Foot of a floor robot's charging dock. The robot drives over it until its pads meet the dock's contacts. Datum: middle of the rear edge at the wall, robot side −y, floor z 0, mm.

Docked robot:
- Pads at x ±40, y −98, facing down at z 9.5.
- Caster 30 across, centred at y −95, arriving along x 0.
- Side-brush hubs no closer than x ±67.5.

Dock pieces:
- Contact strips 7 × 0.8, underside z 6.1, screwed at (±40, −30), their humps rising at y −98.
- Tower 113 wide, y −1.5 to −42, on z 9; fixed from below at (±24, −11), z 76; its slotted ribs at x ±41 hold the board's top edge.
- Upright board 102 × 82 × 1.6, rear face y −22.4, lower edge z 10, notched at x ±11.
- Contacts' lead, which rises through the base to a socket on the board's robot side at x −32, z 19.
- Sole closing the underside at z 1, screws at (0, −34), (±33.5, −12).

Whole dock within 150 × 150. 200,000 a year.

The robot doesn't stand on the base, so a hollow ABS shell with a 1.8 mm skin, 1.4 mm in the bevels, is enough.

Its outline comes from what passes round it. A width of 126 mm leaves 4.5 mm to each brush hub. The notch for the caster is 42 mm wide, 6 mm more than needed on each side, and ends 4 mm beyond it. The top lies at z 9, half a millimetre under the pads. The two prongs slope down toward their tips, and their edges are bevelled, so a robot that arrives a little askew slides on.

Each contact's hump rises through a slot 7.8 mm wide, and a peg beside its screw stops the strip from turning.

Two hollow posts reach up to the tower's bosses, so its screws go in from below and stay hidden under the sole. Slotted ribs take the board at its notches, and the tower's ribs hold its top edge, so it stands upright without screws. An 8 mm cove blends the top into the tower's front.

The part in CadQuery (millimetres):

```python
"""Dock base."""

import cadquery as cq

DRAFT = 0.6
GRIP = 0.08  # of a peg or pin pressed into a moulding
SMALL_PILOT = 1.75
SMALL_CLEAR = 2.5
SMALL_BOSS = 5
PAD_AT = (40, 98)
DOCK_W = 126
DOCK_L = 132
DOCK_Z, DOCK_TOP, DOCK_SKIN = 1, 9, 1.8
NOTCH_W, NOTCH_Y = 42, -76
TOWER_W = 113
TOWER_L = 42
TOWER_DRAFT = 1.2
COVE_R = 8
CONTACT_Y = -98
CONTACT_W = 7
CONTACT_L = 20
CONTACT_T, CONTACT_Z, CONTACT_ROOT = 0.8, 6.1, -30
CONTACT_PEG = CONTACT_ROOT + 4.2
DOCK_RIB_X, DOCK_RIB, DOCK_NOTCH = 11, 2.2, 4  # ribs that the board's notches straddle
DOCK_POST, DOCK_POST_TOP = (24, -11), 76
DOCK_BOARD, DOCK_BOARD_Y, DOCK_BOARD_Z = (102, 82, 1.6), -22.4, 10
DOCK_LEAD = (-32, 19)  # x and z of the socket for the contacts' lead
SOLE_SCREWS, SOLE_SEAT = [(0, -34), (33.5, -12), (-33.5, -12)], 4.8


def oblong(x0, x1, y0, y1, r=0):
    sketch = cq.Sketch().push([((x0 + x1) / 2, (y0 + y1) / 2)]).rect(abs(x1 - x0), abs(y1 - y0)).reset()
    return sketch.vertices().fillet(r).reset() if r else sketch


def centred(w, h, r=0, x=0, y=0):
    return oblong(x - w / 2, x + w / 2, y - h / 2, y + h / 2, r)


def discs(d, *places):
    return cq.Sketch().push(list(places)).circle(d / 2).reset()


def both(half):
    """The right half's places or corners, then their mirror images in reverse."""
    return [*half, *[(-p[0], *p[1:]) for p in reversed(half)]]


def drawn(outline, start, end, draft=DRAFT):
    """Extrudes an outline, true at start, to end, its walls leaning in by the draft."""
    body = cq.Workplane("XY").placeSketch(outline).extrude(abs(end - start), taper=draft)
    if end < start:
        body = body.mirror("XY")
    return body.translate((0, 0, start))


def straight(outline, start, end):
    """The same without draft."""
    return drawn(outline, start, end, 0)


def fork_outline(inset=0):
    w, n = DOCK_W / 2 - inset, NOTCH_W / 2 + inset
    corners = both([(-w, -inset), (-w, inset - DOCK_L), (-n, inset - DOCK_L), (-n, NOTCH_Y + inset)])
    return (
        cq.Sketch()
        .polygon([*corners, corners[0]])
        .vertices(">>Y[1]").fillet(11 + inset).reset()
        .vertices(">Y").fillet(14 - inset).reset()
        .vertices("<Y").fillet(16 - inset).reset()
    )


def tower_outline(inset=0):
    return (
        oblong(inset - TOWER_W / 2, TOWER_W / 2 - inset, inset - TOWER_L, -inset - 1.5)
        .vertices(">Y").fillet(14 - inset).reset()
        .vertices("<Y").fillet(9 - inset).reset()
    )


def fork(inset, top):
    """The fork's body: upright at the floor, bevelled above, its prongs sloping to their tips."""
    slope = [(-DOCK_L - 1, top - 3.6), (20 - DOCK_L, top), (31 - DOCK_L, top), (31 - DOCK_L, 20), (-DOCK_L - 1, 20)]
    above = cq.Sketch().polygon([*slope, slope[0]]).vertices(">>X[1]").fillet(20).reset()
    return (
        straight(fork_outline(inset), DOCK_Z, DOCK_Z + 2)
        .union(drawn(fork_outline(inset), DOCK_Z + 2, top, draft=38))
        .cut(cq.Workplane("YZ").placeSketch(above).extrude(DOCK_W, both=True))
        .union(drawn(tower_outline(inset), DOCK_Z + 1, top, draft=TOWER_DRAFT))
    )


def cove():
    """The fillet that blends the fork into the tower's front."""
    block = drawn(oblong(COVE_R - TOWER_W / 2, TOWER_W / 2 - COVE_R, -TOWER_L - COVE_R, 1.7 - TOWER_L), DOCK_TOP - 1, DOCK_TOP + COVE_R)
    hollow = (
        cq.Workplane("YZ")
        .moveTo(0.15 - TOWER_L - COVE_R, DOCK_TOP + COVE_R + 0.01)
        .circle(COVE_R + 0.01)
        .extrude(DOCK_W, both=True)
    )
    return block.cut(hollow)


CONTACT_PLACES = both([(PAD_AT[0], CONTACT_ROOT)])
POSTS = both([DOCK_POST])
POST_SPIGOT = 5

under = DOCK_TOP - DOCK_SKIN
base = (
    fork(0, DOCK_TOP)
    .union(cove())
    .cut(fork(DOCK_SKIN, under))
    .cut(drawn(centred(TOWER_W - 2 * COVE_R - 4, 2.2, y=-TOWER_L - 1.1), under - 0.5, DOCK_TOP + 0.6))
    .cut(straight(centred(CONTACT_W + 0.8, CONTACT_L + 4, 0.8, PAD_AT[0], CONTACT_Y), under - 1, DOCK_TOP).mirror("YZ", union=True))
)

# Posts for the tower, slots for the board, bosses for contacts and sole
base = (
    base.union(drawn(discs(10.6, *POSTS), under + 0.5, DOCK_POST_TOP + POST_SPIGOT))
    .cut(drawn(discs(SMALL_BOSS - GRIP, *POSTS), DOCK_POST_TOP + POST_SPIGOT + 1, DOCK_POST_TOP))
    .cut(drawn(discs(6.6, *POSTS), under - 1, DOCK_POST_TOP - 2))
    .cut(straight(discs(SMALL_CLEAR, *POSTS), under, DOCK_POST_TOP))
)

thick = DOCK_BOARD[2]
rib = drawn(centred(DOCK_RIB, thick + 6, x=DOCK_RIB_X, y=DOCK_BOARD_Y - thick / 2), under + 0.5, DOCK_BOARD_Z + 12)
base = base.union(rib.mirror("YZ", union=True)).cut(
    drawn(oblong(-20, 20, DOCK_BOARD_Y - thick - 0.15, DOCK_BOARD_Y + 0.15), DOCK_BOARD_Z + 12, DOCK_BOARD_Z + DOCK_NOTCH)
)

seat = straight(oblong(PAD_AT[0] - 3, PAD_AT[0] + 3, CONTACT_ROOT - 3, CONTACT_PEG + 2, 2), CONTACT_Z + CONTACT_T, under + 1)
stop = straight(centred(CONTACT_W, 2, x=PAD_AT[0], y=CONTACT_Y - CONTACT_L / 2 - 3.6), CONTACT_Z + CONTACT_T, under + 0.5)  # the leaf's tail presses up against it
peg = straight(discs(2, (PAD_AT[0], CONTACT_PEG)), CONTACT_Z - 0.8, under)
for part in (seat, stop, peg):
    base = base.union(part.mirror("YZ", union=True))

base = (
    base.union(drawn(discs(SMALL_BOSS, *CONTACT_PLACES, *SOLE_SCREWS), under + 0.5, DOCK_TOP + 4.5))
    .union(drawn(discs(SMALL_BOSS, *SOLE_SCREWS), under + 1, SOLE_SEAT, draft=1))
    .cut(straight(discs(SMALL_PILOT, *CONTACT_PLACES, *SOLE_SCREWS), 0, DOCK_TOP + 5))
    .cut(straight(discs(6.5, (DOCK_LEAD[0], CONTACT_ROOT - 2)), under, DOCK_TOP))  # passes the plug of the contacts' lead
)

result = base
```
